Inside a drone's pod, the belly door of the parachute bay needs a rim to shut on. x forward, z up, symmetrical about y = 0.

- Opening, seen from the side (x, z): (-365, -52), (-229, -52), (-201, -102), (-203, -170), (-365, -170).
- Pod skin, 1.2 thick; outer sections (x; half width; bottom; top; widest z; superellipse exponent above/below): (-319; 26; -70; -17; -35; 2.6/2.2), (-285; 40; -99; -14; -38; 2.8/2.3), (-250; 52; -126; -13; -41; 2.9/2.5), (-218; 61; -142; -12; -44; 3/2.7), (-180; 69; -151.5; -12; -46; 3/2.9).
- Tapping screws, 2.2 x 6.5, come through each flank at (-281, -44), (-223, -52), (-195, -102), (-195, -132).
- The latch servo, 34.5 over its tabs and 8 thick, stands at x -186, z -150.5, tilted 13°, from y -23 to 11.5.
- Hinge parts lie behind x -303.
- Landing turf presses the door inward.
- 60 yearly.

The rim has to follow a doubly curved skin and stop the door at its edge, so I derive it from that skin and sinter it in PA12. It starts 1.3 mm below the outer surface, which leaves 0.1 mm to the inside of the skin, and is 2.7 mm thick.

It reaches 14 mm beyond the opening, for a broad seat against the pod, and 4 mm into it. That inner strip is what the door shuts on when turf pushes from below.

The rim alone is too thin to hold a tapping screw. Eight round bosses, 6 mm across, run inward to 7.2 mm below the outer surface, each square to the flank, with a 1.8 mm pilot hole.

The front has a notch for the latch servo, with 1 mm to spare at each tab. Behind x -295 the frame stops, clear of the hinge. It is printed standing on its front edge and stays unpainted.

The part in build123d (millimetres):

```python
"""Door frame. The strip that the parachute door shuts on"""

import functools
import math
from bisect import bisect
from itertools import accumulate
from build123d import *

PILOT = 1.8  # for ST2.2 tapping screws
TUBE_D = 52
MICRO_SERVO = (23.5, 8, 17, 6, 6, 17)
TAB_L = 5.5
POD_ROWS = [(-351, 6, -38, -21, 2.2, 2.2, -29), (-340, 14, -50, -19, 2.4, 2.2, -32), (-319, 26, -70, -17, 2.6, 2.2, -35), (-285, 40, -99, -14, 2.8, 2.3, -38),
            (-250, 52, -126, -13, 2.9, 2.5, -41), (-218, 61, -142, -12, 3, 2.7, -44), (-180, 69, -151.5, -12, 3, 2.9, -46), (-145, 75, -156, -12, 3, 3.1, -47),
            (-95, 80, -159, -12, 3, 3.3, -48), (-35, 81, -160, -12, 3, 3.4, -48), (25, 78, -161, -12, 3, 3.4, -48), (55, 74, -157.5, -12, 3, 3.1, -48),
            (89, 65, -143.5, -13, 2.9, 2.8, -48), (117, 52, -120, -15, 2.7, 2.5, -47), (136, 38, -96, -18, 2.5, 2.3, -46), (148, 21, -70, -23, 2.3, 2.2, -44),
            (153, 7, -50, -32, 2.1, 2, -41)]
POD_TOP = -17
POD_BELLY = -157
POD_WALL = 1.2
DOOR_FRAME = (1.3, 4)
DOOR_LAP = 4
CHUTE_OUTLINE = [(-365, -52), (-229, -52), (-201, -102), (-203, -170), (-365, -170)]
CHUTE_SCREWS = [(-281, -44), (-223, -52), (-195, -102), (-195, -132)]
FLANK_BOSS_D = 6
FLANK_BOSS_L = 7.2
LATCH_AT = (-186, 0, -150.5)
LATCH_TILT = 13
X = Vector(1, 0, 0)
Z = Vector(0, 0, 1)
CUT, KEEP = Mode.SUBTRACT, Mode.INTERSECT
LATCH = Pos(LATCH_AT) * Rot(0, LATCH_TILT, 0)


def block(x, y, z, mode=Mode.ADD):
    """A box between two values along each axis."""
    with Locations(tuple(sum(span) / 2 for span in (x, y, z))):
        Box(*(abs(b - a) for a, b in (x, y, z)), mode=mode)


def boss(start, way, d, length, mode=Mode.ADD):
    """A round from start along way."""
    with Locations(Plane(start, z_dir=way)):
        Cylinder(d / 2, length, align=(Align.CENTER, Align.CENTER, Align.MIN), mode=mode)


def bore(start, way, d, length, lead=0.0):
    """A hole from start along way, with a lead-in."""
    boss(start, way, d, length, CUT)
    if lead:
        with Locations(Plane(start, z_dir=way)):
            Cone(d / 2 + lead, d / 2, lead, align=(Align.CENTER, Align.CENTER, Align.MIN), mode=CUT)


def facing(at, way, x_dir=None):
    """The place of a part whose z points along way."""
    return Plane(at, x_dir=x_dir, z_dir=way).location


def point(place, at=(0, 0, 0)):
    return (place * Pos(at)).position


def heading(place, way):
    return point(place, way) - place.position


def side_prism(outline, grow=0.0, width=300):
    """An outline in x and z, drawn across the aircraft."""
    with BuildPart() as prism:
        with BuildSketch(Plane.XZ):
            Polygon(*outline, align=None)
            if grow:
                offset(amount=grow, kind=Kind.INTERSECTION)
        extrude(amount=width / 2, both=True)
    return prism.part


def even(rows, count):
    """Rows at even steps, on curves that pass through the given ones and never overshoot them."""
    steps = [math.hypot(b[0] - a[0], max(abs(v - u) for u, v in zip(a[1:4], b[1:4]))) for a, b in zip(rows, rows[1:])]
    rates = [[(v - u) / h for u, v in zip(a, b)] for a, b, h in zip(rows, rows[1:], steps)]
    slopes = [rates[0], *([2 * p * q / (p + q) if p * q > 0 else 0 for p, q in zip(a, b)] for a, b in zip(rates, rates[1:])), rates[-1]]
    out = []
    for i in range(count):
        s, k = i * sum(steps) / (count - 1), 0
        while k < len(steps) - 1 and s > steps[k]:
            s, k = s - steps[k], k + 1
        t, h = s / steps[k], steps[k]
        out.append([(1 + 2 * t) * (1 - t) ** 2 * a + t * (1 - t) ** 2 * h * p + t * t * (3 - 2 * t) * b + t * t * (t - 1) * h * q
                    for a, b, p, q in zip(rows[k], rows[k + 1], slopes[k], slopes[k + 1])])
    return out


def pod_section(x, half, bottom, top, above, below, mid):
    """The pod's outline across x; a fullness of 2 is an ellipse."""
    edges = []
    for high, power in ((top - mid, above), (bottom - mid, below)):
        turns = [k * math.pi / 400 for k in range(401)]
        fine = [Vector(x, half * math.copysign(abs(math.cos(t)) ** (2 / power), math.cos(t)), mid + high * (math.sin(t) ** (2 / power) if 0 < k < 400 else 0)) for k, t in enumerate(turns)]
        run = [0, *accumulate((b - a).length for a, b in zip(fine, fine[1:]))]
        spots = [(bisect(run, s := run[-1] * k / 12) - 1, s) for k in range(1, 12)]
        points = [fine[0], *(fine[i] + (fine[i + 1] - fine[i]) * ((s - run[i]) / (run[i + 1] - run[i])) for i, s in spots), fine[-1]]
        ways = [Vector(0, 0, way * high).normalized() * (run[-1] / 12) for way in (1, -1)]
        edges.append(Edge.make_spline(points, ways, parameters=list(range(13)), scale=False))
    return Wire(edges)


@functools.cache
def pod_loft(depth=0.0):
    """The pod's skin, or the surface that lies so deep under it."""
    rows, inner = even(POD_ROWS, 30), []
    for k, row in enumerate(rows):
        a, b = rows[max(k - 1, 0)], rows[min(k + 1, len(rows) - 1)]
        half, bottom, top = (row[i] + way * depth * math.hypot(1, (b[i] - a[i]) / (b[0] - a[0])) for i, way in ((1, -1), (2, 1), (3, -1)))
        if not depth or 0 < k < len(rows) - 1 and min(half, top - row[6], row[6] - bottom) > 4:
            inner.append((row[0], half, bottom, top, *row[4:]))
    return Solid.make_loft([pod_section(*row) for row in inner])


@functools.cache
def pod_body(depth=0.0):
    """The same with the flat belly and top, and the groove that the tube lies in."""
    with BuildPart() as body:
        add(pod_loft(depth))
        block((-400, 200), (-100, 100), (POD_BELLY + depth, POD_TOP - depth), KEEP)
        boss((-400, 0, 0), X, TUBE_D + 2 * depth, 600, CUT)
    return body.part


@functools.cache
def on_pod(x, z, side):
    """The place on the pod's flank, with z pointing out."""
    hits = [(p, face.normal_at(p)) for face in pod_loft().faces() for p, _ in face.find_intersection_points(Axis((x, 0, z), (0, side, 0))) if p.Y * side > 0]
    return facing(*hits[0])


def within_pod(shape, depth=POD_WALL / 2):
    """A boss or ledge, trimmed inside the skin."""
    with BuildPart() as trimmed:
        add(shape)
        add(pod_body(depth), mode=KEEP)
    return trimmed.part


def flank_boss(place, start):
    """Behind a tapping screw in the pod's flank, from that depth."""
    boss(point(place, Z * -start), heading(place, -Z), FLANK_BOSS_D, FLANK_BOSS_L - start)


length, thick, _, axis, *_ = MICRO_SERVO
with BuildPart() as frame:
    add(within_pod(side_prism(CHUTE_OUTLINE, 14), DOOR_FRAME[0]))
    add(side_prism(CHUTE_OUTLINE, -DOOR_LAP), mode=CUT)
    add(pod_body(DOOR_FRAME[1]), mode=CUT)
    block((-400, -295), (-90, 90), (-180, 0), CUT)
    for place in (on_pod(x, z, s) for x, z in CHUTE_SCREWS for s in (1, -1)):
        flank_boss(place, 2.5)
        bore(place.position, heading(place, -Z), PILOT, 8)
    with Locations(LATCH):
        block((-thick / 2 - 1, 10), (axis - length - TAB_L - 1, axis + TAB_L + 1), (-3, 12), CUT)  # for the latch servo

result = frame.part
```
